- The link from a robot arm's forearm-roll joint to its wrist-pitch joint. Datum: where the two axes cross; z along the roll axis, away from the elbow; y along the pitch axis.
- Roll output: a 65.98 mm spigot with its face at z = −191. Eight M3 threads round its rim, every 45° at z = −195, slope by 15° toward the gear. Their outer ends also swing 2.1° aside: at 0°, 45°, 180° and 225° toward smaller angles, at the others toward larger. A 2.5 mm pin stands 10 mm proud at 11° on a 55 mm circle. The elbow ends at z = −200, 87 mm across.
- A 10 mm wide band, 87 mm outside and 2.5 mm thick, will hide those screws.
- Pitch drive, entering from +y: 70 mm round, its flange resting at y = 19.5, eight M3 screws on a 64 mm circle, every 45° from 37.5° (from x toward −z). On the same circle, at 60°, a 4.5 mm screw head stands 2.5 mm out under the flange and clocks the drive. The wrist turns beyond y = 59, against a lip seal, 75 mm outside, that sits 3 mm deep in the forearm's mouth. The elbow's like seal rubs on the forearm's end face. Boards, plugs and cables reach y = −75 and must be accessible.
- Twist 36 N m; bending at the elbow end 68 N m, when the stretched arm pushes at its peak.
- IP54. Each 100 g counts at the shoulder. 1,000 a year.

Weight matters most here, so the forearm is a thin hollow casting: A356-T6, poured in sand round one core, with 3.2 mm walls. Near its slimmest, about 75 mm across, 68 N m gives 68,000 / (π/4 × 72² × 3.2) = 5 MPa. Past z = −77 the tube is open on its far side, and twist weighs more: in a long channel with 165 mm of wall, 36 N m would give 3 × 36,000 / (165 × 3.2²) = 64 MPa, where the alloy yields in shear at about 95. This channel is short and held at both ends, so it sees less. Strength asks for no more wall.

The elbow end is a skirt with a 66 H6 bore, 8 mm long, and a 4 mm ledge that sits on the spigot's face. Eight sloping screws draw it down; I estimate that they hold 60 N m of twist against 36. The skirt is milled down to 82 mm to sink the band flush, and has four M2.5 threads for it.

At the wrist end the drive's seat lies 38.5 mm inside the mouth. Only the ledge and the mouth have solid collars; the stretch between them is cored out. The ledge is drilled for steel inserts.

The far side opens at y = −24 for the plugs. Three lugs take the screws of a cover.

CAD program (CadQuery, mm):

```python
"""Forearm. J1 to J6 are the arm's joints, counted from its base: J4 is the roll joint, J5 the pitch joint."""

import math
from itertools import accumulate
import cadquery as cq

LINK_LENGTH = 400  # J2 to J3, and J3 to J5
CAST_WALL = 3.2
JOINT_GAP = 1
SEAM_GAP = 1
EDGE = 0.4  # lead-in chamfer
SIDE_FACE = 58  # the mouths of J2, J3 and J5, from the arm's middle plane
BAND_STATION = 200  # the mouth of J4, from J3
BAND_D, BAND_WIDTH, BAND_WALL, BAND_SCREW_ANGLE = 87, 10, 2.5, 74
FOREARM_BAND_TURN = 5
PITCH = {2.5: 0.45, 3: 0.5}
TAP_DRILL = {2.5: 2.05, 3: 2.5}
CLEARANCE = {3: 3.4}
HEAD_D = {2.5: 4.5}  # ISO 4762
RECESS_D = {3: 6}  # for the heads of ISO 7380
BAND_R = BAND_D / 2
FOREARM_START = BAND_STATION + JOINT_GAP - LINK_LENGTH
# sections: y and z of one end, y and z of the other, half the width, fullness
FOREARM = (
    (BAND_R, FOREARM_START, -BAND_R, FOREARM_START, BAND_R, 0),
    (42, -160, -42, -160, 42, 0),
    (39.5, -122, -39.5, -120, 39.5, 0),
    (38, -90, -37.5, -80, 38, 0),
    (38, -68, -42, -46, 37.5, 0),
    (39, -57, -66, -31, 38.5, 0),
    (41, -50, -94, -14, 40, 0.04),
    (43, -47, -96, 20, 41.5, 0.08),
    (46, -45, -66, 41, 42.5, 0.03),
    (49.5, -44, -25, 45, 43, 0.01),
    (53.5, -43.5, 16, 45.5, 43.5, 0.01),
    (SIDE_FACE, -BAND_R, SIDE_FACE, BAND_R, BAND_R, 0),
)

# the cover, which comes off along -y
COVER_EDGE = ((-25, 110), (-25, -76), (-160, -105))  # its parting seen from the side: y, z
COVER_CORNER = 8
COVER_SCREWS = ((0, -25, -65, -90), (36.5, -25, -6, 0), (-36.5, -25, -6, 180))  # x, y of the pad, z, and the way to the nearest wall
LUG_D = 10
LUG_H = 12
LUG_REACH = 18
NECK_H = 5
DRAW_ANGLE = 15  # a link's radial screws slope, and so draw it down on the sensor's face
DRAW_SWING = math.degrees(math.asin(math.tan(math.radians(DRAW_ANGLE)) ** 2)) / 2  # they stand square to each other in pairs, which share an angle plate
SMALL_SCREW = 2.5

# joint size 14, named after the hat-type strain wave gear that it is built round
GEAR_D, GEAR_H = 70, 23.5
OUTER_PCD = 64
COUNT = 8
PLATE_T, FLANGE_T = 3, 4
SEAT_D, SEAT_T = 56, 6
INSERT_DRILL = 4.7  # for the threaded inserts of a deep seat
KEY_SCREW = 2.5
SPIGOT_HEAD_D = 66  # the spigot of the next link
FLOOR_T, HEAD_T = 4, 8
LINK_SCREW = 3
PIN, PIN_PCD, PIN_ANGLE = 2.5, 55, 11
RADIAL = range(0, 360, 45)  # angles of the next link's screws round the spigot
RADIAL_Z = 36.5
GRIP = 4  # how much of a radial screw lies in the link
SEAT = -PLATE_T - FLANGE_T
TOP = GEAR_H + FLOOR_T + NECK_H + HEAD_T

SEAL_SEAT = 2.5
SEAL_DEPTH = 3
SKIRT_LEDGE = 4  # it lies on the sensor's face
MOUTH14 = TOP - HEAD_T - JOINT_GAP


def pos(x, y, z):
    return cq.Location((x, y, z))


def rot(axis, angle):
    return cq.Location((0, 0, 0), axis, angle)


X, Y, Z = (1, 0, 0), (0, 1, 0), (0, 0, 1)
J4_IN_FOREARM = pos(0, 0, BAND_STATION - MOUTH14 - LINK_LENGTH)
J5_AXIS = pos(0, SIDE_FACE - MOUTH14, 0) * rot(X, -90)
J5_IN_FOREARM = J5_AXIS * rot(Z, 15)  # it is screwed in with J5 at 60, where its output's notches stand over the screws


def on_circle(pcd, angles, z, at):
    """Places on a pitch circle that look along +z."""
    return [at * rot(Z, a) * pos(pcd / 2, 0, z) for a in angles]


def on_rim(r, angles, z, at):
    """Places round a rim that look outward."""
    return [at * rot(Z, a) * pos(r, 0, z) * rot(Y, 90) for a in angles]


def turned(points, at):
    """A solid of revolution, to add or to cut with."""
    solid = cq.Workplane("XZ").polyline(points).close().revolve(360, (0, 0, 0), (0, 1, 0))
    return solid.val().moved(at)


def ring(bore, outside, z0, z1):
    """Corners of a plain ring or disc."""
    return [(bore / 2, z0), (outside / 2, z0), (outside / 2, z1), (bore / 2, z1)]


def drill(places, d, depth, kind="drill", above=0):
    """Like holes, to cut with; each goes down -z from its place. kind: drill, flat (flat-bottomed or through) or tap."""
    pilot, end = d / 2, depth
    points = [(0, above), (d / 2, above), (d / 2, -depth)]
    if kind == "tap":
        pilot, end = TAP_DRILL[d] / 2, depth + 3 * PITCH[d]
        points += [(pilot, -depth), (pilot, -end)]
    points.append((0, -end if kind == "flat" else -end - 0.6 * pilot))
    return cq.Compound.makeCompound([turned(points, at) for at in places])


def faired(rows, wall=0, count=25):
    """Rows at even steps on splines through the given ones, set in by a wall's thickness."""
    run = [0, *accumulate(math.dist(a[:2], b[:2]) + math.dist(a[2:4], b[2:4]) for a, b in zip(rows, rows[1:]))]
    curves = [cq.Edge.makeSpline([cq.Vector(v, s) for v, s in zip(column, run)], parameters=run) for column in zip(*rows)]
    out = []
    for k in range(count):
        s = run[-1] * k / (count - 1)
        row = [c.positionAt(s, mode="parameter").x for c in curves]
        tangents = [c.tangentAt(s, mode="parameter") for c in curves]
        rate = [t.x / t.y for t in tangents]
        across = cq.Vector(row[2] - row[0], row[3] - row[1])
        for i, inward in ((0, across), (2, across * -1)):
            normal = cq.Vector(rate[i + 1], -rate[i]).normalized()
            normal = normal * (math.copysign(1, normal.dot(inward)) * wall)
            row[i], row[i + 1] = row[i] + normal.x, row[i + 1] + normal.y
        row[4] -= wall
        out.append(row)
    return out


def skin(rows, wall=0):
    """A link's flowing body, lofted through its sections; with a wall, the room inside it."""
    round_arc, sections = 0.552, []  # the handle length at which a cubic follows a quarter ellipse
    for y0, z0, y1, z1, half, fuller in faired(rows, wall):
        middle = cq.Vector(0, (y0 + y1) / 2, (z0 + z1) / 2)
        u, v = cq.Vector(0, (y0 - y1) / 2, (z0 - z1) / 2), cq.Vector(half, 0, 0)
        back_u, back_v = u * -1, v * -1
        quarters = (
            (u, v, round_arc),
            (v, back_u, round_arc + fuller),
            (back_u, back_v, round_arc + fuller),
            (back_v, u, round_arc),
        )
        edges = [cq.Edge.makeBezier([middle + p for p in (a, a + b * f, b + a * f, b)]) for a, b, f in quarters]
        sections.append(cq.Wire.assembleEdges(edges))
    return cq.Workplane(obj=cq.Solid.makeLoft(sections))


def on_spigot(lift):
    """Places of the screws that slope down into a sensor's head."""
    rim = on_rim(SPIGOT_HEAD_D / 2, RADIAL, RADIAL_Z, J4_IN_FOREARM)
    return [p * rot(X, DRAW_SWING * (-1) ** (k // 2)) * rot(Y, -DRAW_ANGLE) * pos(0, 0, lift) for k, p in enumerate(rim)]


def cover_side(gap):
    """The cover's side of its parting; gap moves the parting into the link."""
    (y0, z0), (y1, z1), (y2, z2) = COVER_EDGE
    return (
        cq.Workplane("YZ", origin=(-150, 0, 0))
        .polyline([(y0 + gap, z0), (y1 + gap, z1 - gap), (y2, z2 - gap), (y2, z0)])
        .close()
        .extrude(300)
        .edges("|X")
        .edges(cq.selectors.NearestToPointSelector((0, y1 + gap, z1 - gap)))
        .fillet(COVER_CORNER + gap)
    )


def cover_pads(lift=0):
    """Where the cover's screws pass its parting: z the way it comes off, x toward the nearest wall."""
    pads = []
    for x, y, z, a in COVER_SCREWS:
        way = (math.cos(math.radians(a)), 0, math.sin(math.radians(a)))
        pads.append(cq.Location(cq.Plane(origin=(x, y, z), xDir=way, normal=(0, -1, 0))) * pos(0, 0, lift))
    return pads


# The cored hollow, less the collars of the seats and the lugs.
seal_r = GEAR_D / 2 + SEAL_SEAT
seal_floor = MOUTH14 - SEAL_DEPTH
seat_end = SEAT - SEAT_T
skirt_face = MOUTH14 + JOINT_GAP
skirt_end = TOP + SKIRT_LEDGE
collars = (
    (J5_IN_FOREARM, BAND_R, seat_end, -PLATE_T),  # a deep seat is cored out
    (J5_IN_FOREARM, BAND_R, seal_floor - 3, MOUTH14 + 5),
    (J4_IN_FOREARM, BAND_R + 2, skirt_face - 5, skirt_end),
)
room = skin(FOREARM, CAST_WALL)
for at, r, z0, z1 in collars:
    room = room.cut(turned(ring(0, 2 * r, z0, z1), at * rot(Z, 10)))

# A round-nosed rib from a screw to the wall.
lug = cq.Workplane("XY", origin=(LUG_REACH / 2, 0, -LUG_H)).slot2D(LUG_REACH + LUG_D, LUG_D).extrude(LUG_H + 14)
for at in cover_pads():
    room = room.cut(lug.val().moved(at))

link = skin(FOREARM).cut(cover_side(SEAM_GAP)).cut(room)

# The cartridge's seat in J5
bore, ledge = GEAR_D / 2, SEAT_D / 2
link = link.cut(turned([
    (0, MOUTH14), (seal_r + EDGE, MOUTH14), (seal_r, MOUTH14 - EDGE), (seal_r, seal_floor), (bore, seal_floor),
    (bore, SEAT), (ledge, SEAT), (ledge, seat_end - 1), (0, seat_end - 1),
], J5_IN_FOREARM))

# A close bore on a torque sensor's spigot, and a ledge on its face, which alone sets the link along the axis.
bore, ledge = SPIGOT_HEAD_D / 2, PIN_PCD / 2 - 3
link = link.cut(turned([
    (0, skirt_face), (bore + EDGE, skirt_face), (bore, skirt_face + EDGE), (bore, TOP),
    (ledge, TOP), (ledge, skirt_end + 1), (0, skirt_end + 1),
], J4_IN_FOREARM))

# The band's recess
link = link.cut(turned(ring(BAND_D - 2 * BAND_WALL, BAND_D + 10, MOUTH14, skirt_face + BAND_WIDTH), J4_IN_FOREARM))

# No tap reaches the ledge of a deep seat: it is drilled wider, for steel inserts that cut their own thread.
insert_angles = [(k + 0.5) * 360 / COUNT for k in range(COUNT)]
link = link.cut(drill(on_circle(OUTER_PCD, insert_angles, SEAT, J5_IN_FOREARM), INSERT_DRILL, SEAT_T, "flat"))

# The head of a screw under the housing's flange clocks the cartridge in its seat.
link = link.cut(drill(on_circle(OUTER_PCD, [360 / COUNT], SEAT, J5_IN_FOREARM), HEAD_D[KEY_SCREW] + 0.2, KEY_SCREW + 0.5))

# The screws have flat seats and play in their holes, so they pull without locating.
band_floor = BAND_R - BAND_WALL
recess = RECESS_D[LINK_SCREW]
sunk = band_floor - SPIGOT_HEAD_D / 2 - GRIP + recess / 4
link = link.cut(drill(on_spigot(GRIP + sunk), recess, sunk, "flat"))
link = link.cut(drill(on_spigot(GRIP), CLEARANCE[LINK_SCREW], GRIP + 1, "flat"))

# Output pin
pin_depth = SKIRT_LEDGE + 0.5
link = link.cut(drill(on_circle(PIN_PCD, [PIN_ANGLE], TOP + pin_depth, J4_IN_FOREARM), PIN + 0.2, pin_depth, "flat"))

# Band screws
band_angles = [FOREARM_BAND_TURN + half + a for half in (0, 180) for a in (-BAND_SCREW_ANGLE, BAND_SCREW_ANGLE)]
band_screws = on_rim(band_floor, band_angles, skirt_face + BAND_WIDTH / 2, J4_IN_FOREARM)
link = link.cut(drill(band_screws, SMALL_SCREW, 4.5, "tap", above=1))

# Cover screws
link = link.cut(drill(cover_pads(-SEAM_GAP), 3, 6.5, "tap"))

result = link
```
